On a pressure-washing drone, four leads leave the sealed body through a bore into each of two arms. This part keeps water that runs down the arm out of the body.

- Seat: 20 mm bore, 5 mm deep from the inside wall face, ending on a ring of 18 mm bore. Up to 8 mm is free behind it, inside the body.
- Leads, by position from the bore's axis (across, up): two of 4 mm at (3, 2.5) and (-3, 2.5); two of 2.5 mm at (-1.5, -3.5) and (3, -3.5).
- The leads arrive with their plugs fitted, and the plugs don't pass a lead-sized hole.
- Fitted by hand from inside, and removable.
- Splash, rain and chlorine-based cleaner; the leads shift slightly when the arm folds.
- 300 a year.

The plugs settle the shape. A closed grommet cannot go over them, so each hole is slit out to the rim and the disc is slipped over the finished loom.

The disc is 21 mm across for a 20 mm seat. Pressing it in shortens the rim by 3.1 mm, more than the four 0.5 mm slits together, so the seat itself shuts them. The holes are 3.4 mm for the 4 mm leads and 2.2 mm for the 2.5 mm ones, which grips each by 12 to 15 %. At least 2.3 mm of rubber stays between holes. The disc is 5 mm thick, fills the seat and stops on the ring.

EPDM stands up to weather and dilute chlorine cleaner. At 300 a year the discs are cut from 5 mm sheet on a CNC table; a mould would add nothing that this flat shape needs.

CAD program (build123d, mm):

```python
"""Side lead seal, drawn lying flat: across is y, up is -x, and z runs from the inside wall face toward the arm."""

import math
from functools import cache
from build123d import *

LEAD_SEAL_D = 21
LEAD_SEAL_T = 5
LEAD_SEAL_SLIT = 0.5
LEAD_WAYS = [(3, 2.5, 3.4), (-3, 2.5, 3.4), (-1.5, -3.5, 2.2), (3, -3.5, 2.2)]  # across, up and hole for plus, minus, signal and antenna lead
UP = (Align.CENTER, Align.CENTER, Align.MIN)


def lead_seal(ways):
    """It is slipped over the finished loom and pressed in from inside the body; its seat shuts the slits."""
    with BuildPart() as seal:  # what runs down the arm stays outside
        Cylinder(LEAD_SEAL_D / 2, LEAD_SEAL_T, align=UP)
        for y, z, hole in ways:
            with Locations(Pos(-z, y) * Rot(Z=math.degrees(math.atan2(y, -z)))):
                Hole(hole / 2)
                Box(LEAD_SEAL_D, LEAD_SEAL_SLIT, LEAD_SEAL_T, align=(Align.MIN, Align.CENTER, Align.MIN), mode=Mode.SUBTRACT)
    return seal.part


@cache
def make_side_lead_seal():
    return lead_seal(LEAD_WAYS)


result = make_side_lead_seal()
```
